We need the turning shoulder of a small servo arm, 1,000 a year. Datum: swing axis x = y = 0, y forward, z up from the table.

It turns on two horns, 19.2 across, facing outward at z 28.4 and 64.8 (only the upper one drives), each with four M3 on a 14 circle. It swings ±110° round a body that stays within 19.5 mm of the axis in front, is 45 wide behind, and rises to z 72 from y −14.5 back. The base's wings reach z 17.5. Two clamps hold them down behind, left and right: their pads begin 42 from the axis and reach z 22, their heads begin 46 from the axis at z 24 and rise backward at 45°, and both ends of the swing pass over the pads and the heads' noses. Two leads leave the swing servo's underside 14 behind the axis and bend down to about z 25.

It carries the lifting servo, tail down: axis along x at y 30.4, z 119; case y 18.05 to 42.75, x ±15.9, with 14 wide covers to 17.3 right and 17.7 left, bottom at z 83.9. M2 screws at y 20.15 and 40.65, z 90 on the right and 86.3 on the left. A sleeve, 46.2 wide inside with its front at y 47.6, slides down round the seat to z 74.8 and holds the rear screws.

The servo twists its seat with 2.9 N m and may reach 70 °C.

Two ears of radius 12 reach over the horns and meet in a column in front. The column is wedge-shaped on its inner side and starts 24 from the axis, so it swings past the base's body. Its lower front edge is bevelled, 13.5 deep and 10.5 high, to pass over the clamps. At the right end of the swing the bevel is at z 25.5 where it crosses the clamp's head at 24.9. That leaves only 0.6, so the clamps must sit no nearer the axis: swing the shoulder to both ends by hand before switching on. The lower ear stops at z 19.3, 1.8 above the wings, and has a scoop in each edge for the leads. Horn seats, 0.8 deep and open behind with a lead-in, let it slide on and centre itself.

On top, three walls hold the lower 18 mm of the lifting servo. At 2.9 N m that height makes a couple of at least 2.9 / 0.018 = 160 N, so the front wall is 4.6 thick. The rear stays open for the sleeve, and one screw a side bears in these walls.

I choose PETG for the heat and print it on its front face. Horn seats and pocket walls then stand upright and come out clean. The seat stays the weakest place under a hard jerk.

CAD program (CadQuery, mm):

```python
"""Shoulder."""

import math
import cadquery as cq

PAN_Z = 46.6  # midway between the pan servo's horns
SHOULDER_Y, SHOULDER_Z = 30.4, 119
SERVO_TAIL = 35.1
SERVO_W = 24.7
SERVO_LAND = 15.9
RIDGE_W, RIDGE_FRONT, RIDGE_BACK = 14, 17.3, 17.7  # raised covers on both faces
SERVO_HOLE_Y = 10.25
SERVO_HOLE_FRONT = -29
SERVO_HOLE_BACK = -32.7
HORN_D = 19.2
HORN_FACE = 18.2
HORN_PCD = 14
FIT, SLIDE = 0.1, 0.3  # a side: a push fit round a servo or under a sleeve; room for what must not touch
LEAD_IN = 0.6
FORK_IN, EAR_R = 17.4, 12  # half the gap of a fork, and the radius of its ears
M3 = 3
M3_CLEAR = 3.3
M3_BORE = 6
M3_GRIP = 3
M2_CLEAR = 2.3
M2_BORE = 4.3
M2_GRIP = 1.8
THROUGH = 80  # a cut that goes right through
SHOULDER_X, SHOULDER_FRONT, SHOULDER_R, SHOULDER_EDGE = 23, 47.5, 4, 2
SHOULDER_BOTTOM, SHOULDER_DECK, SEAT_TOP, SEAT_BACK = 19.3, 74.8, 102, 26
SHOULDER_TAPER = (16, 35)  # from the ears' width to the column's
SHOULDER_CHIN = (13.5, 10.5)
DECK_EDGE = 3
COLUMN_V = [(4, 24), (30, 46)]
GUSSET_FOOT, GUSSET_TOP, GUSSET_H = [(4, 19), (30, 34)], [(4, 24), (30, 38)], 3.5
EAR_PLATE, EAR_PLATE_H = [(2.5, 13), (16, 28), (16, 33)], 1.5
EAR_SCOOP_AT, EAR_SCOOP, EAR_SCOOP_H = (14, 11), (18, 10), 4.5  # clears the wires under the pan servo's plugs at both ends of the pan
SEAT_GROOVES, SEAT_GROOVE = (-8, 0, 8), 1.6
SLEEVE_BACK = 15

HORN_HOLES = [(HORN_PCD / 2 * math.cos(a), HORN_PCD / 2 * math.sin(a)) for a in map(math.radians, range(45, 360, 90))]
POCKET_HALF, POCKET_END, POCKET_LAND = SERVO_W / 2 + FIT, SERVO_TAIL + FIT, SERVO_LAND + FIT


def both_sides(points):
    """The right half of an outline, and its mirror image."""
    return points + [(-p[0], *p[1:]) for p in reversed(points)]


def teardrops(workplane, diameter, places, point, depth):
    """Holes whose tips lie at the angle point, so that they print lying."""
    radius = diameter / 2

    def at(x, y, angle, distance):
        a = math.radians(point + angle)
        return x + distance * math.cos(a), y + distance * math.sin(a)

    for x, y in places:
        workplane = (
            workplane.moveTo(*at(x, y, 45, radius))
            .threePointArc(at(x, y, 180, radius), at(x, y, -45, radius))
            .lineTo(*at(x, y, 0, radius * math.sqrt(2)))
            .close()
        )
    return workplane.extrude(depth)


def block(x, y, z):
    """A box between two values on each axis."""
    return (
        cq.Workplane("XY")
        .box(abs(x[1] - x[0]), abs(y[1] - y[0]), abs(z[1] - z[0]))
        .translate((sum(x) / 2, sum(y) / 2, sum(z) / 2))
    )


def span(size, middle=0):
    return middle - size / 2, middle + size / 2


def pocket_section(flare=0.0):
    """A servo's pocket seen from its mouth, with grooves for the ridges."""
    half, land, groove = POCKET_HALF + flare, POCKET_LAND + flare, RIDGE_W / 2 + SLIDE + flare
    return both_sides([(groove, -RIDGE_BACK - SLIDE - flare), (groove, -land), (half, -land), (half, land), (groove, land), (groove, RIDGE_FRONT + SLIDE + flare)])


def servo_pocket(floor, mouth):
    """The room for the shoulder servo, from a floor to a mouth with a lead-in all round."""
    throat = mouth - LEAD_IN

    def level(z):
        return cq.Workplane(cq.Plane(origin=(0, SHOULDER_Y, z), xDir=(0, -1, 0), normal=(0, 0, 1)))

    pocket = level(floor).polyline(pocket_section()).close().extrude(throat - floor)
    lead_in = (
        level(throat)
        .polyline(pocket_section())
        .close()
        .workplane(offset=LEAD_IN)
        .polyline(pocket_section(LEAD_IN))
        .close()
        .loft(ruled=True)
    )
    return pocket.union(lead_in)


def servo_screw_holes(face, reach=12):
    """Clearance holes and counterbores for the screws into one face of the servo's case."""
    z = SHOULDER_Z + (SERVO_HOLE_FRONT if face > 0 else SERVO_HOLE_BACK)
    places = [(SHOULDER_Y + side * SERVO_HOLE_Y, z) for side in (-1, 1)]
    holes = (
        cq.Workplane("YZ", origin=(face * (SERVO_LAND - FIT), 0, 0))
        .pushPoints(places)
        .circle(M2_CLEAR / 2)
        .extrude(face * (M2_GRIP + FIT))
    )
    head = cq.Workplane("YZ", origin=(face * (SERVO_LAND + M2_GRIP), 0, 0))
    return holes.union(teardrops(head, M2_BORE, places, 180, face * reach))


def horn_seat(face, reach=12):
    """A shallow seat that centres a horn, open toward the ear's tip with a lead-in, and its four counterbored holes."""
    inner, floor, head = (PAN_Z + face * h for h in (FORK_IN - FIT, HORN_FACE, HORN_FACE + M3_GRIP))
    width = HORN_D + 4 * FIT
    seat = cq.Workplane("XY", origin=(0, 0, inner)).circle(width / 2).extrude(floor - inner)
    seat = seat.union(block(span(width), (-2 * EAR_R, 0), (inner, floor)))
    seat = seat.union(
        cq.Workplane("YZ")
        .polyline([(-HORN_D / 2, floor), (-2 * EAR_R, floor), (-2 * EAR_R, floor + face * 4 * LEAD_IN)])
        .close()
        .extrude(width / 2, both=True)
    )
    seat = seat.union(
        cq.Workplane("XY", origin=(0, 0, floor)).pushPoints(HORN_HOLES).circle(M3_CLEAR / 2).extrude(head - floor)
    )
    return seat.union(teardrops(cq.Workplane("XY", origin=(0, 0, head)), M3_BORE, HORN_HOLES, -90, face * reach))


def horn_driver_hole(reach=15):
    """Lets a driver reach the screw in the output shaft."""
    return cq.Workplane("XY", origin=(0, 0, PAN_Z + FORK_IN)).circle(M3 / 2).extrude(HORN_FACE + reach - FORK_IN)


def shoulder_gap():
    """The room in which base and pan servo turn: the column is wedge-shaped behind, with gussets to both ears."""
    column, top, foot = (both_sides(v + [(v[-1][0], -THROUGH)]) for v in (COLUMN_V, GUSSET_TOP, GUSSET_FOOT))
    gap = cq.Workplane("XY", origin=(0, 0, PAN_Z)).polyline(column).close().extrude(FORK_IN - GUSSET_H, both=True)
    for face in (-1, 1):
        gap = gap.union(
            cq.Workplane("XY", origin=(0, 0, PAN_Z + face * (FORK_IN - GUSSET_H)))
            .polyline(top)
            .close()
            .workplane(offset=face * GUSSET_H)
            .polyline(foot)
            .close()
            .loft(ruled=True)
        )
    return gap


floor, ear = SHOULDER_Z - POCKET_END, PAN_Z - FORK_IN

plan = (
    cq.Workplane("XY", origin=(0, 0, SHOULDER_BOTTOM))
    .moveTo(-EAR_R, 0)
    .threePointArc((0, -EAR_R), (EAR_R, 0))
    .lineTo(EAR_R, SHOULDER_TAPER[0])
    .lineTo(SHOULDER_X, SHOULDER_TAPER[1])
    .lineTo(SHOULDER_X, SHOULDER_FRONT)
    .lineTo(-SHOULDER_X, SHOULDER_FRONT)
    .lineTo(-SHOULDER_X, SHOULDER_TAPER[1])
    .lineTo(-EAR_R, SHOULDER_TAPER[0])
    .close()
    .extrude(SHOULDER_DECK - SHOULDER_BOTTOM)
)
plan = plan.edges("|Z").filter(lambda e: e.Center().y > SHOULDER_TAPER[0] + 1).fillet(SHOULDER_R)
plan = plan.edges("|Z").filter(lambda e: abs(e.Center().y - SHOULDER_TAPER[0]) < 1).fillet(8)

shoulder = plan.faces("<Z").edges().chamfer(SHOULDER_EDGE)
shoulder = shoulder.faces(">Z").edges("not >Y").fillet(DECK_EDGE)
shoulder = shoulder.union(
    plan.intersect(block((-THROUGH, THROUGH), (SLEEVE_BACK, THROUGH), (SHOULDER_DECK - 2 * DECK_EDGE, SHOULDER_DECK)))
)
shoulder = shoulder.cut(
    cq.Workplane("YZ")
    .polyline([(SHOULDER_FRONT - SHOULDER_CHIN[0], SHOULDER_BOTTOM), (SHOULDER_FRONT, SHOULDER_BOTTOM), (SHOULDER_FRONT, SHOULDER_BOTTOM + SHOULDER_CHIN[1])])
    .close()
    .extrude(THROUGH, both=True)
)
shoulder = shoulder.cut(shoulder_gap())

# the lower ear has a raised plate, and a scoop in each edge for the pan servo's wires
shoulder = shoulder.union(
    cq.Workplane("XY", origin=(0, 0, ear)).polyline(both_sides(EAR_PLATE)).close().extrude(EAR_PLATE_H)
)
for side in (-1, 1):
    shoulder = shoulder.cut(
        cq.Workplane("XY", origin=(side * EAR_SCOOP_AT[0], EAR_SCOOP_AT[1], ear))
        .slot2D(*EAR_SCOOP, 90)
        .workplane(offset=-EAR_SCOOP_H)
        .slot2D(*[size - 1.5 * EAR_SCOOP_H for size in EAR_SCOOP], 90)
        .loft(ruled=True)
    )
for face in (1, -1):
    shoulder = shoulder.cut(horn_seat(face))
shoulder = shoulder.cut(horn_driver_hole())

# the shoulder servo's seat: three walls and a grooved floor
seat = block(span(2 * SHOULDER_X), (SEAT_BACK, SHOULDER_FRONT), (SHOULDER_DECK, SEAT_TOP))
shoulder = shoulder.union(seat.edges("|Z and >Y").fillet(SHOULDER_R))
shoulder = shoulder.faces(">Z").edges().chamfer(LEAD_IN)
shoulder = shoulder.union(block(span(2 * EAR_R), (SHOULDER_Y - SERVO_W / 2, SEAT_BACK), (SHOULDER_DECK, floor)))
shoulder = shoulder.cut(servo_pocket(floor, SEAT_TOP))
shoulder = shoulder.cut(
    cq.Workplane("XZ")
    .pushPoints([(x, floor) for x in SEAT_GROOVES])
    .circle(SEAT_GROOVE / 2)
    .extrude(-(SHOULDER_Y + POCKET_HALF))
)
for face in (1, -1):
    shoulder = shoulder.cut(servo_screw_holes(face))

result = shoulder
```
